This shaft joins a rover's suspension beam to its differential. Positions in mm along the axis, from the rover's middle outward.

- Mitre gear 30–60, angle ring 60–70, stop arm 70–100: bore 25, keyways for 8 × 7 keys; the arm has two, opposite. A 0.5 shim follows.
- An M8 screw with a washer holds the gear from the inner end.
- Taper bearings, bore 30: 110–127 and 242–259. Lock nut M30 × 1.5 at 103–110. The outer bearing wants a shoulder of at least 36.
- Seal lips on 38, at 262–270, with sand outside. A fixed plate follows, with a 40 hole at 271.5–278.
- Beam face at 370: a 31 hole in a 3 wall, then a web with a 30 bore, six M6 from 0° and two 8 mm dowels from 30°, on a 48 circle. Angles run from the gear's keyway, anticlockwise seen from the beam.
- Loads: 382 N m bending at 259; 260 N m torque from beam to arm.
- Swings ±15°. 4 a year.

Bending and the seal decide the material: 42CrMo4, turned, with bearing seat and seal track ground and the track's collar hardened. It is nickel-plated against rust.

From the seal track inward the diameters step down, so everything slides on from the inner end. At the outer bearing's shoulder the 30 mm section sees 382 N m, or 144 MPa. The shoulder is 37 mm and rises to the 38 mm track by a short cone, which leads the seal's lip on.

The 25 mm end sees about 104 MPa in torsion with both keyseats cut. A 63 mm keyseat serves gear, ring and arm; a 28 mm one opposite shares the arm's load.

A 60 mm flange, 12 mm thick, meets the beam. Its pilot is 7 mm long, to pass the wall and enter the web by 4 mm. The dowels take the torque, 260/0.048 = 5.4 kN each, and the M6 hold against the bending. The dowels' holes are reamed through web and flange together, as the pilot already centres the joint and both dowels must bear.

CAD program (CadQuery, mm):

```python
"""Rocker shaft."""

import math
import cadquery as cq

FIT = 0.04
EDGE = 0.5
PITCH = {3: 0.5, 4: 0.7, 5: 0.8, 6: 1, 8: 1.25}
CORE = {3: 2.5, 4: 3.3, 5: 4.2, 6: 5, 8: 6.8}
CLEAR = {3: 3.4, 4: 4.5, 5: 5.5, 6: 6.6, 8: 9}
KEY_W, KEY_H, KEY_DEPTH, KEYED_D = 8, 7, 4, 25  # DIN 6885 key on a 25 shaft
SHORT_KEY_L = 28
LONG_KEY_L = 63
ROCKER_DOWEL = (8, 24)
KEEL_Y, KEEL_SIDE_T = 278, 10
KEEL_INNER_Y = 110
KEEL_SEAT = KEEL_Y - KEEL_SIDE_T
TAPER_D = 30
TAPER_OUTER = KEEL_SEAT - 9
ROCKER_D = 35
ROCKER_FLANGE_D = 60
ROCKER_FLANGE_T = 12
ROCKER_PCD = 48
TRACK_D, TRACK_SHOULDER_D, TRACK_END = 38, 37, KEEL_Y - 2  # the seal's collar; a 32006 wants a shoulder of 36 at least
ROCKER_DOWEL_ANGLE = 30
ROCKER_PILOT_D = 30
ROCKER_PILOT_L = 7
ROCKER_RELIEF_D, ROCKER_RELIEF_W = 27.6, 3
SHIM_T = 0.5
GEAR_FRONT = 30
GEAR_BACK = 60
ENCODER_L = 10
ARM_T = 30
ARM_AT = GEAR_BACK + ENCODER_L
ROCKER_SHOULDER = ARM_AT + ARM_T + SHIM_T
ROCKER_KEY_AT, ARM_KEY_AT = 65.5, ARM_AT + ARM_T / 2  # a second key, opposite, shares the load of the stop
BEAM_W = 40
BEAM_Y = 390


def pilot_depth(size, depth):
    return depth + 2 * PITCH[size]


def half_section(*corners):
    """A turned outline from (diameter, z), or (diameter, z, chamfer), as (radius, z) points."""
    points, out = [(c[0] / 2, c[1]) for c in corners], []
    for k, corner in enumerate(corners):
        if len(corner) == 2:
            out.append(points[k])
            continue
        for other in (points[k - 1], points[(k + 1) % len(points)]):
            share = corner[2] / math.dist(points[k], other)
            out.append(tuple(a + (b - a) * share for a, b in zip(points[k], other)))
    return out


def keyseat(z, length):
    """The cutter for a shaft's keyseat."""
    return (
        cq.Workplane("YZ", origin=(KEYED_D / 2 - KEY_DEPTH, 0, z))
        .slot2D(length, KEY_W, 90)
        .extrude(KEY_H)
    )


BEAM_FACE = BEAM_Y - BEAM_W / 2
ROCKER_END, ROCKER_THREAD_END, END_TAP = GEAR_FRONT + EDGE, KEEL_INNER_Y - 1, 22
ROCKER_SHAFT = half_section(
    (0, ROCKER_END), (KEYED_D - FIT / 2, ROCKER_END, 1), (KEYED_D - FIT / 2, ROCKER_SHOULDER), (TAPER_D, ROCKER_SHOULDER, 1),
    (TAPER_D, ROCKER_THREAD_END), (ROCKER_RELIEF_D, ROCKER_THREAD_END), (ROCKER_RELIEF_D, ROCKER_THREAD_END + ROCKER_RELIEF_W), (TAPER_D, ROCKER_THREAD_END + ROCKER_RELIEF_W),
    (TAPER_D, TAPER_OUTER), (TRACK_SHOULDER_D, TAPER_OUTER), (TRACK_D, TAPER_OUTER + 2), (TRACK_D, TRACK_END), (ROCKER_D, TRACK_END),
    (ROCKER_D, BEAM_FACE - ROCKER_FLANGE_T), (ROCKER_FLANGE_D, BEAM_FACE - ROCKER_FLANGE_T, EDGE),
    (ROCKER_FLANGE_D, BEAM_FACE, EDGE), (ROCKER_PILOT_D - FIT, BEAM_FACE), (ROCKER_PILOT_D - FIT, BEAM_FACE + ROCKER_PILOT_L, 1), (0, BEAM_FACE + ROCKER_PILOT_L))

flange = cq.Workplane("XY", origin=(0, 0, BEAM_FACE))
bolt_holes = flange.polarArray(ROCKER_PCD / 2, 0, 360, 6).circle(CLEAR[6] / 2).extrude(-ROCKER_FLANGE_T)
dowel_holes = (
    cq.Workplane("XY", origin=(0, 0, BEAM_FACE))
    .polarArray(ROCKER_PCD / 2, ROCKER_DOWEL_ANGLE, 360, 2)
    .circle(ROCKER_DOWEL[0] / 2)
    .extrude(-ROCKER_FLANGE_T)
)

# Blind tapped hole, with its deeper core hole
thread = cq.Workplane("XY", origin=(0, 0, ROCKER_END)).circle(8 / 2).extrude(END_TAP)
core = cq.Workplane("XY", origin=(0, 0, ROCKER_END)).circle(CORE[8] / 2).extrude(pilot_depth(8, END_TAP))

result = (
    cq.Workplane("XZ")
    .polyline(ROCKER_SHAFT)
    .close()
    .revolve(360, (0, 0, 0), (0, 1, 0))
    .cut(keyseat(ROCKER_KEY_AT, LONG_KEY_L))
    .cut(keyseat(ARM_KEY_AT, SHORT_KEY_L).rotate((0, 0, 0), (0, 0, 1), 180))
    .cut(bolt_holes)
    .cut(dowel_holes)
    .cut(thread)
    .cut(core)
)
```
